- What it does: closes the display and lamp openings in the front of a mains device. The electronics behind them are at live potential, and a user's finger may press on the front.
- Datum: centre of the front face, x right, y up. The face is curved in y at a radius of about 254 mm.
- Openings to close: two of 22.4 x 12.8 mm centred at (3.6, 12.5) and (3.6, -1.5); four round ones of 3.3 mm at x = -11.5, from y = 15.6 down to -4.2.
- Key holes, which must stay free, begin at y = -10.4 and lie below that.
- Seat: a recess of 32.0 x 30.0 mm centred at y = 5.5, from 0.3 to 0.5 mm under the curved face.
- A printed overlay, 32.6 x 41.6 mm and centred on the datum, is stuck on top and must hide all edges. It is cut out over the displays (20.7 x 10.6 mm each) and the lamps (2.4 mm across), so there this part alone keeps the finger out.
- Red and green digits must be read through this part.
- Withstand: 4 kV impulse. Indoor use.
- Quantity: 200,000 a year.

One clear sheet over all six openings is simpler to place than separate panes, and leaves no joint between them. Polyester film is clear, tough and a good insulator, and 0.2 mm of it still follows the curved face without forming.

The sheet is 31.6 x 29.6 mm, centred at y = 5.5. It overlaps the display openings by 1.0 mm at the right and 1.4 mm above and below, which leaves a closed border for the adhesive. Its lower edge lies at y = -9.3, about 1.1 mm above the key holes. On every side it stays inside the overlay, so no edge shows.

The outline is a plain rectangle with 1 mm corners and no holes. A steel-rule die cuts that cheaply, and the rounded corners are less likely to lift.

The part in build123d (millimetres):

```python
"""Window film. The clear layer behind the overlay, which shuts its windows over the live displays and lamps.

x and y are the brief's; z points out of the face, and z = 0 lies 65 mm behind the centre of the front face.
"""

from build123d import *

WIDTH = 37
NOSE = 45
FACE = 65
CROWN = 1
CROWN_R = ((NOSE / 2) ** 2 + CROWN ** 2) / (2 * CROWN)
PANEL_D = 0.3
FILM_W, FILM_H, FILM_T, FILM_Y = 31.6, 29.6, 0.2, 5.5
CUT = Mode.SUBTRACT


def crown(depth=0):
    """All that lies deeper than depth under the curved face."""
    with BuildPart(mode=Mode.PRIVATE) as part:
        with BuildSketch(Plane.YZ), Locations((0, FACE - CROWN_R)):
            Circle(CROWN_R - depth)
        extrude(amount=WIDTH, both=True)
    return part.part


def pane(w, h, y=0):
    with BuildSketch(mode=Mode.PRIVATE) as outline:
        with Locations((0, y)):
            RectangleRounded(w, h, 1)
    return outline.sketch


sketch = pane(FILM_W, FILM_H, FILM_Y)
top = PANEL_D
bottom = PANEL_D + FILM_T

with BuildPart(mode=Mode.PRIVATE) as part:
    extrude(sketch, FACE + 1, dir=(0, 0, 1))
    add(crown(top), mode=Mode.INTERSECT)
    add(crown(bottom), mode=CUT)

result = part.part
```
